- Closes the underside of a robot arm's hollow foot, which holds coiled cable and two plugs. It comes off for service.
- Datum: the table surface on which the foot stands, and the foot's vertical axis.
- The foot has a round recess, 127 mm in diameter and 3.3 mm deep from the table. Nothing may touch the table.
- In the recess floor are four M3 threads on a 116 mm circle, at 45° to the foot's main axes.
- Inside them lies a foam ring, 101 to 109 mm in diameter, on a ledge 1.35 mm deeper than the recess. The closed plate must press it flat all round.
- The opening to cover is 98 mm across.
- Load: only the foam's push.
- Welding shop, dust and wet wiping, IP54.
- 600 a year.

This is a flat lid with 3.3 mm of height to live in, so sheet is the natural stock. I take 3 mm 5052, which leaves 0.3 mm to the table. It doesn't rust, so it needs no paint. The screws stand about 91 mm apart round the circle, and between them the plate has to keep the foam squeezed; the full 3 mm is worth using for that.

The disc is 126 mm across, 0.5 mm clear of the recess all round. Ordinary screw heads would hit the table, so the four holes are countersunk from below for M3. The countersink goes 1.7 mm deep and leaves 1.3 mm of straight hole under it.

A laser cuts outline and holes in one go without a tool, which suits 600 a year. The countersinks follow in a drilling jig.

The part in CadQuery (millimetres):

```python
"""Foot plate. z = 0 is its underside, 0.3 mm above the table."""

import cadquery as cq

CLEARANCE = {2: 2.4, 3: 3.4, 4: 4.5, 5: 5.5, 6: 6.6, 8: 9}
SUNK_HEADS = {3: (6.72, 2), 4: (8.96, 2.5)}
FOOT_ANGLE = 45
FOOT_PLATE_D = 126
FOOT_PLATE = 3
FOOT_PLATE_CIRCLE = 116

plate = (
    cq.Workplane("XY")
    .circle(FOOT_PLATE_D / 2)
    .extrude(FOOT_PLATE)
    .faces("<Z")
    .workplane(origin=(0, 0, 0))
    .polarArray(FOOT_PLATE_CIRCLE / 2, FOOT_ANGLE, 360, 4)
    .cskHole(CLEARANCE[3], SUNK_HEADS[3][0], 90)
)

result = plate
```
